We want one plate that carries all the plastic mouldings of a robot's end, so that the end can be built on the bench and fitted as a unit. The same plate goes front and rear: 3,000 a year.

x runs outward from the robot's centre, y from its centre line, z from the floor.
- Mouldings: brass inserts with 7.1 mm heads, M4, bear on the plate's outer face at x 206. They sit at (y, z) ±52, 163; ±150, 110; ±78, 108; ±138, 58; ±80, 68; ±104, 37. Two struts press at ±14, 50.
- Base plate: top at z 17, 5.5 mm holes at x 193, y ±40.
- Chassis flange: underside at z 175, 4.5 mm holes at x 176, y ±58.
- Sensor (front only): 36 mm wide, base at z 156, M3 threads at x 192, y ±11.
- Lamp leads pass at z 134, within y ±55.
- Rear only: two switch leads pass at z 74 to 81, within y ±48. On one side the stop button reaches in through the plate's plane, at y 81 to 113, from z 135 up.
- A steel lip stands behind at x 203, within y ±128, z 43 to 57.

Nudges bring about 1.1 J.

A flat face with a few tabs meets all these points, so I cut and bend it from 2 mm 5052 aluminium. It weighs about a third of the same plate in steel, and in a nudge it can lean on the steel lip 1 mm behind it.

The twelve moulding holes are 5 mm: clear for M4, yet smaller than the inserts' 7.1 mm heads. The sheet therefore bears on the head, and tightening can't draw the insert out of the plastic.

The foot and two top ears bend inward and carry clinched nuts, M5 below and M4 above. Four screws then hold the whole end. The ears tuck under the chassis flange at z 175.

A 126 × 83 mm window lets the lamp and switch leads through and saves mass; its lower edge at z 61 leaves metal behind the struts. The sensor's shelf is a 38 mm wide tab bent inward at z 156. At the rear it simply stays empty. Brushing takes the sharpness off the cut edges.

The model, in CadQuery:

```python
"""End plate."""

import cadquery as cq

SKIRT = 14
SHELL_CLEAR = 5
ARCH_BOSSES, PANEL_BOSSES, BUMPER_BOSSES = ((52, 163), (150, 110)), ((78, 108), (138, 58)), ((80, 68), (104, 37))  # y, z
SHEET, PLATE = 2, 3  # folded sheet, and the base; the inner bend radius is one thickness
BASE_LOW = SKIRT
BASE_TOP = BASE_LOW + PLATE
M3_CLEAR = 3.4
CLINCH = {3: (4.2, 6.3, 1.5), 4: (5.4, 7.9, 2), 5: (6.4, 8.7, 2), 6: (8.7, 11, 4)}  # self-clinching nuts: hole, body, height
FLANGE_TOP = 177
END_X, END_FOOT, END_TIE = 206, (193, 40), (176, 58)
OBSTACLE_Z = 156
OBSTACLE_X = 192
OBSTACLE_SCREW = 11


def across(x):
    """Workplane for y and z."""
    return cq.Workplane("YZ", origin=(x, 0, 0))


def level(z):
    return cq.Workplane("XY", origin=(0, 0, z))


def both(half):
    """A closed outline from its right half, given from the bottom up."""
    return [*half, *[(-p[0], *p[1:]) for p in reversed(half)]]


def pairs(points):
    """The points and their mirror images in the first coordinate."""
    return [(s * p[0], *p[1:]) for p in points for s in (1, -1)]


def drill(plane, points, d, depth):
    """Tools for holes from a workplane, along its normal."""
    return plane.pushPoints(points).circle(d / 2).extrude(depth)


def sides(points):
    """The points and their mirror images in the second coordinate."""
    return [(p[0], s * p[1], *p[2:]) for p in points for s in (1, -1)]


def make_end_plate():
    """Carries the arch, panel and bumper of one end."""
    inside, top = END_X - SHEET, FLANGE_TOP - SHEET

    plate = (
        cq.Workplane("XZ")
        .polyline([
            (END_FOOT[0] - 9, BASE_TOP),
            (END_X, BASE_TOP),
            (END_X, top),
            (END_TIE[0] - 10, top),
            (END_TIE[0] - 10, top - SHEET),
            (inside, top - SHEET),
            (inside, BASE_TOP + SHEET),
            (END_FOOT[0] - 9, BASE_TOP + SHEET),
        ])
        .close()
        .extrude(160, both=True)
    )
    plate = plate.edges("|Y").edges(">>X[-2]").fillet(SHEET)
    plate = plate.edges("|Y").edges(">X").fillet(2 * SHEET)

    edge = both([
        (58, 0, 0), (58, 25, 0), (126, 25, 6), (148, 48, 10), (150, 72, 0),
        (158, 98, 10), (158, 120, 6), (76, 120, 4), (76, 200, 0),
    ])
    spots = [(y, z) for y, z, _ in edge]
    sketch = cq.Sketch().polygon([*spots, spots[0]])
    for y, z, radius in edge:
        if radius:
            sketch = sketch.reset().vertices(cq.selectors.NearestToPointSelector((y, z, 0))).fillet(radius)
    plate = plate.intersect(across(150).placeSketch(sketch.reset()).extrude(60))

    notch_low = OBSTACLE_Z - 2 * SHEET
    plate = plate.cut(across(150).center(0, (notch_low + 200) / 2).rect(80, 200 - notch_low).extrude(60))

    shelf = (
        cq.Workplane("XZ")
        .polyline([
            (END_X, OBSTACLE_Z - 8),
            (END_X, OBSTACLE_Z),
            (OBSTACLE_X - 8, OBSTACLE_Z),
            (OBSTACLE_X - 8, OBSTACLE_Z - SHEET),
            (inside, OBSTACLE_Z - SHEET),
            (inside, OBSTACLE_Z - 8),
        ])
        .close()
        .extrude(19, both=True)
    )
    shelf = shelf.edges("|Y").edges(">>X[-2]").edges(">Z").fillet(SHEET)
    shelf = shelf.edges("|Y").edges(">X").edges(">Z").fillet(2 * SHEET)
    plate = plate.union(shelf)

    window = across(inside).center(0, (61 + 144) / 2).rect(2 * 63, 144 - 61).extrude(SHEET).edges("|X").fillet(10)
    bosses = pairs([*ARCH_BOSSES, *PANEL_BOSSES, *BUMPER_BOSSES])
    return (
        plate.cut(window)
        .cut(drill(across(inside), bosses, SHELL_CLEAR, SHEET))
        .cut(drill(level(BASE_TOP), sides([END_FOOT]), CLINCH[5][0], SHEET))
        .cut(drill(level(FLANGE_TOP - 2 * SHEET), sides([END_TIE]), CLINCH[4][0], SHEET))
        .cut(drill(level(OBSTACLE_Z - SHEET), sides([(OBSTACLE_X, OBSTACLE_SCREW)]), M3_CLEAR, SHEET))
    )


result = make_end_plate()
```
